At the tail of a drone a fin-shaped mast carries a 32 g satellite receiver, 50 mm across, under a removable cap. In craft coordinates, x forward from the centre and z up from the ground, the hull's ridge is at about z = 555 where a 16 mm cable hole passes it at x = -222. The cap's lower edge is at z = 619, centred on x = -263. Outside, the cap is 106 mm long, 62 mm wide in front and 80 mm behind, with 27 mm corners and a 1.6 mm wall. Two 2.2 x 6.5 mm tapping screws a side hold it, 3 mm up, at 22 mm ahead of its centre and 26 mm behind. A 3 mm sponge cord, 7 mm up, seals it. The lead is 3 mm thick. The fin flies in rain, must keep water from receiver and hull, and carries no other load. Yearly need: 150.

The cap sits 41 mm behind the cable hole, so the fin has to lean aft. I loft it through ellipses that shrink from 84 x 40 mm, below the hull's surface, to 54 x 20 mm under the dish. The broad foot gives glue area on the ridge, and the narrow top keeps the section slim in the airflow.

Printed PA12 suits a leaning hollow shape with a fitted saddle, with no tool to pay for at 150 a year. The foot follows the hull with 0.1 mm for glue, and a 15.6 mm spigot reaches 8 mm into the hole.

From z = 564 upward the fin is hollow and opens into the dish. Its walls are about 2 mm thick at the lofted sections, but the outer and inner lofts part a little between them, and near z = 576 the trailing edge thins to about 1 mm. That still prints, and is ample for a 32 g receiver. Below z = 564 an 11 mm bore holds the lead's grommet. A 2 mm hole just above it lets water out at the trailing edge. The dish has a seal groove above blind screw holes, and four pads that keep the receiver off a wet floor.

The part in FreeCAD (millimetres):

```python
"""Tail fin. The raked tail mast with its dish, saddled on the ridge."""

import math
import FreeCAD as App
import Part
from FreeCAD import Vector

ARM_Z = 502
FLOOR_Z = 348
SIDES = (1, -1)
BOND = 0.1  # glue line
LINES = [
    (366, 505, (2, 504.5), (3, 504), (4, 503.5), (4, 1), (4, 500.5), (3, 500), 499, 0),
    (366, 516, (8, 515), (15, 513), (18, 509), (19, 5), (18, 494), (12, 487), 485, 0),
    (341, 531, (16, 527), (38, 521), (46, 513), (48, 7), (46, 487), (28, 463), 455, 0),
    (300, 550, (26, 541), (70, 532), (82, 519), (85, 9), (82, 480), (44, 428), 412, 0),
    (252, 570, (34, 555), (101, 545), (115, 525), (118, 12), (115, 474), (58, 380), 364, 0),
    (202, 584, (40, 565), (123, 556), (137, 529), (156, 16), (134, 468), (74, 352), FLOOR_Z, 0),
    (145, 590, (44, 571), (137, 565), (150, 532), (190, 19), (146, 462), (102, FLOOR_Z), FLOOR_Z, 0),
    (85, 593, (46, 573), (142, 570), (155, 535), (226, 20), (150, 458), (118, FLOOR_Z), FLOOR_Z, 0),
    (38, 595, (46, 574), (144, 572), (156, 536), (264, 25), (151, 456), (121, FLOOR_Z), FLOOR_Z, 0),
    (2, 595, (46, 574), (144, 572), (156, 536), (280, 28), (151, 456), (121, FLOOR_Z), FLOOR_Z, 0),
    (-30, 594, (46, 573), (144, 571), (156, 536), (262, 25), (151, 456), (120, FLOOR_Z), FLOOR_Z, 0),
    (-46, 593, (46, 572), (144, 570), (155, 535), (192, 18), (150, 458), (119, FLOOR_Z), FLOOR_Z, 0),
    (-78, 590, (46, 568), (142, 568), (153, 533), (158, 15), (148, 462), (116, FLOOR_Z), FLOOR_Z, 0),
    (-135, 579, (46, 556), (131, 561), (145, 530), (146, 13), (141, 468), (102, FLOOR_Z), FLOOR_Z, 0),
    (-190, 567, (46, 541), (116, 552), (131, 526), (132, 12), (127, 474), (76, 362), FLOOR_Z, 0),
    (-235, 553, (44, 522), (98, 539), (113, 521), (114, 10), (109, 480), (62, 425), 410, 8),
    (-268, 538, (36, 514), (76, 526), (87, 515), (90, 9), (86, 487), (52, 468), 460, 14),
    (-293, 521, (18, 515), (36, 514), (42, 510), (44, 6), (42, 493), (28, 487), 485, 0),
    (-293, 505, (2, 504.5), (3, 504), (4, 503.5), (4, 1), (4, 500.5), (3, 500), 499, 0),
]
LOBE_SHARE = (0, 0, -0.3, 0.5, 0.9, 1, 1, 1, 1, 1, 1, 0.9, 0.5, 0.2, 0, 0)
KEEL = len(LOBE_SHARE) - 1
MAST_HOLE = 16
MAST_BORE = 11
SKIN = 1.6
SLIP = 0.2
CAP_SCREW_Z = 3
DISH_T, DISH_RIM, RIM_T, PAD_R, PAD_D, PAD_H = 2, 10, 3.2, 19, 9, 1  # the receiver stands on four pads, so the dish drains into the hollow fin
CAP_SEAL_Z = 7
CAP_GROOVE_W = 3.6
CAP_GROOVE_DEPTH = 1.8
CAP_PILOT_D, CAP_PILOT_L, CAP_BOSS = 1.7, 8, 5  # the screw holes are blind
WEEP_D = 2
FIN_X = -222
FIN_ROWS = [(532, -224, 84, 40), (548, -224, 72, 30), (564, -227, 63, 24), (591, -240, 56, 21), (619, -254, 54, 20)]  # z, middle x, chord, thickness
TAIL_X = -263
TAIL_Z = 619
TAIL_LONG = 106
TAIL_WIDE = (80, 62)
TAIL_CORNER = 27
TAIL_SCREWS = (-26, 22)
TAIL_TAPER = (TAIL_WIDE[0] - TAIL_WIDE[1]) / 2 / TAIL_LONG


def mix(a, b, share):
    return a + (b - a) * share


def station(row):
    """The control points round one station of the lines, from the ridge over the left side."""
    x, ridge, valley, shoulder, above, (edge, half), below, bilge, keel, lobe = row
    points = [
        (0, ridge), (0.3 * valley[0], mix(ridge, valley[1], 0.2)), valley,
        (mix(valley[0], shoulder[0], 0.7), mix(valley[1], shoulder[1], 0.7) + 0.02 * shoulder[0]), shoulder, above,
        (max(edge - 35, mix(above[0], edge, 0.6)), mix(above[1], ARM_Z + half, 0.6)),
        (edge, ARM_Z + 0.85 * half), (edge, ARM_Z), (edge, ARM_Z - 0.85 * half),
        (max(edge - 35, mix(below[0], edge, 0.6)), mix(below[1], ARM_Z - half, 0.6)), below,
        (mix(below[0], bilge[0], 0.72), mix(below[1], bilge[1], 0.75)), (0.94 * bilge[0], bilge[1]), (0.5 * bilge[0], keel), (0, keel),
    ]
    left = [(x - lobe * share, y, z) for (y, z), share in zip(points, LOBE_SHARE)]
    return left + [(x, -y, z) for x, y, z in left[-2:0:-1]]


def control_net():
    net = [station(row) for row in LINES]
    beyond = lambda end, inner: [tuple(2 * a - b for a, b in zip(p, q)) for p, q in zip(end, inner)]
    return [beyond(net[0], net[1]), *net, beyond(net[-1], net[-2])]


NET = control_net()


def fair(u, v):
    """The faired hull at station u and girth v (0 on the ridge): a cubic B-spline of the lines."""
    weights = lambda t: ((1 - t) ** 3 / 6, (3 * t**3 - 6 * t**2 + 4) / 6, (-3 * t**3 + 3 * t**2 + 3 * t + 1) / 6, t**3 / 6)
    i, j = max(0, min(int(u), len(LINES) - 2)), math.floor(v)
    terms = [(a * b, NET[i + m][(j + n - 1) % (2 * KEEL)]) for m, a in enumerate(weights(u - i)) for n, b in enumerate(weights(v - j))]
    return Vector(*[sum(w * p[k] for w, p in terms) for k in range(3)])


def on_top(x, y):
    """The point on the hull's top over (x, y)."""
    u, v = 9.0, 0.0
    for _ in range(200):
        point = fair(u, v)
        u, v = u + (point.x - x) / 90, v - (point.y - y) / 70
    return fair(u, v)


def hull_loft():
    """All that lies inside the faired surface."""
    last, girth, sections = len(LINES) - 1, [KEEL + k / 2 for k in range(4 * KEEL)], []
    for u in (k / 2 for k in range(2 * last + 1)):
        points = [fair(u, v) for v in girth]
        curve = Part.BSplineCurve()
        curve.interpolate(Points=points, PeriodicFlag=True, Parameters=[float(k) for k in range(len(points) + 1)])
        sections.append(Part.Wire(curve.toShape()))
    return Part.makeLoft(sections, True, False, False, 8)


def dish(outline, screws):
    """The receiver's tray under a cap of that outline: a rim with the seal's groove, blind screw bosses and four pads."""
    rim = SKIN + SLIP
    tray = outline(rim).extrude(Vector(0, 0, DISH_RIM))
    tray = tray.makeChamfer(0.4, [e for e in tray.Edges if e.CenterOfMass.z > DISH_RIM - 0.01])
    tray = tray.cut(outline(rim + RIM_T).extrude(Vector(0, 0, DISH_RIM)).translated(Vector(0, 0, DISH_T)))
    groove = outline().extrude(Vector(0, 0, CAP_GROOVE_W)).cut(outline(rim + CAP_GROOVE_DEPTH).extrude(Vector(0, 0, CAP_GROOVE_W)))
    tray = tray.cut(groove.translated(Vector(0, 0, CAP_SEAL_Z - CAP_GROOVE_W / 2)))

    boss = Part.makeBox(CAP_BOSS, CAP_BOSS, CAP_BOSS, Vector(0.5 - rim - RIM_T - CAP_BOSS, -CAP_BOSS / 2, -CAP_BOSS / 2))
    pilot = Part.makeCylinder(CAP_PILOT_D / 2, CAP_PILOT_L, Vector(0, 0, 0), Vector(-1, 0, 0))
    tray = tray.multiFuse([boss.transformed(place.toMatrix()) for place in screws]).removeSplitter()
    for place in screws:
        tray = tray.cut(pilot.transformed(place.toMatrix()))

    pads = []
    for angle in (45, 135, 225, 315):
        a = math.radians(angle)
        pads.append(Part.makeCylinder(PAD_D / 2, DISH_T + PAD_H, Vector(PAD_R * math.cos(a), PAD_R * math.sin(a), 0)))
    return tray.multiFuse(pads).removeSplitter()


def tail_outline(inset=0):
    radius = TAIL_CORNER - inset
    lean = math.atan(TAIL_TAPER)
    x = TAIL_LONG / 2 - TAIL_CORNER
    middle = sum(TAIL_WIDE) / 4 - TAIL_CORNER * math.hypot(1, TAIL_TAPER)
    front, back = middle - TAIL_TAPER * x, middle + TAIL_TAPER * x
    centres = [(x, front), (-x, back), (-x, -back), (x, -front)]
    turns = [0, math.pi / 2 - lean, math.pi, 3 * math.pi / 2 + lean, 2 * math.pi]
    corners = [
        [Vector(cx + radius * math.cos(a), cy + radius * math.sin(a), 0) for a in (start, (start + end) / 2, end)]
        for (cx, cy), start, end in zip(centres, turns, turns[1:])
    ]
    edges = []
    for corner, following in zip(corners, corners[1:] + corners[:1]):
        edges.append(Part.Arc(*corner).toShape())
        edges.append(Part.LineSegment(corner[2], following[0]).toShape())
    return Part.Face(Part.Wire(edges))


def tail_screw_places():
    """The screws' places on the tail's sides, their own x pointing outward."""
    turn = 90 - math.degrees(math.atan(TAIL_TAPER))
    return [
        App.Placement(Vector(x, side * (sum(TAIL_WIDE) / 4 - TAIL_TAPER * x), CAP_SCREW_Z), App.Rotation(Vector(0, 0, 1), side * turn))
        for side in SIDES for x in TAIL_SCREWS
    ]


def section(z, x, chord, thick, inset):
    return Part.Wire(Part.Ellipse(Vector(x, 0, z), chord / 2 - inset, thick / 2 - inset).toShape())


ridge, tray, (floor, middle, chord, _) = on_top(FIN_X, 0).z, dish(tail_outline, tail_screw_places()), FIN_ROWS[2]
outside, inside = [section(*row, 0) for row in FIN_ROWS], [section(*row, SKIN + 0.4) for row in FIN_ROWS[2:]]
saddle = hull_loft().translated(Vector(0, 0, BOND))

fin = Part.makeLoft(outside, True, False, False, 8).cut(saddle)
fin = fin.fuse(Part.makeCylinder(MAST_HOLE / 2 - SLIP, 14, Vector(FIN_X, 0, ridge - 8)))
fin = fin.fuse(tray.translated(Vector(TAIL_X, 0, TAIL_Z))).removeSplitter()
fin = fin.cut(Part.makeLoft(inside, True, False, False, 8))
fin = fin.cut(Part.Face(inside[-1]).extrude(Vector(0, 0, DISH_T)))
fin = fin.cut(Part.makeCylinder(WEEP_D / 2, 6 * SKIN, Vector(middle - chord / 2 - 3 * SKIN, 0, floor + WEEP_D / 2 + 0.1), Vector(1, 0, 0)))
fin = fin.cut(Part.makeCylinder(MAST_BORE / 2, 30, Vector(FIN_X, 0, ridge - 15)))

result = fin
Part.show(result)
```
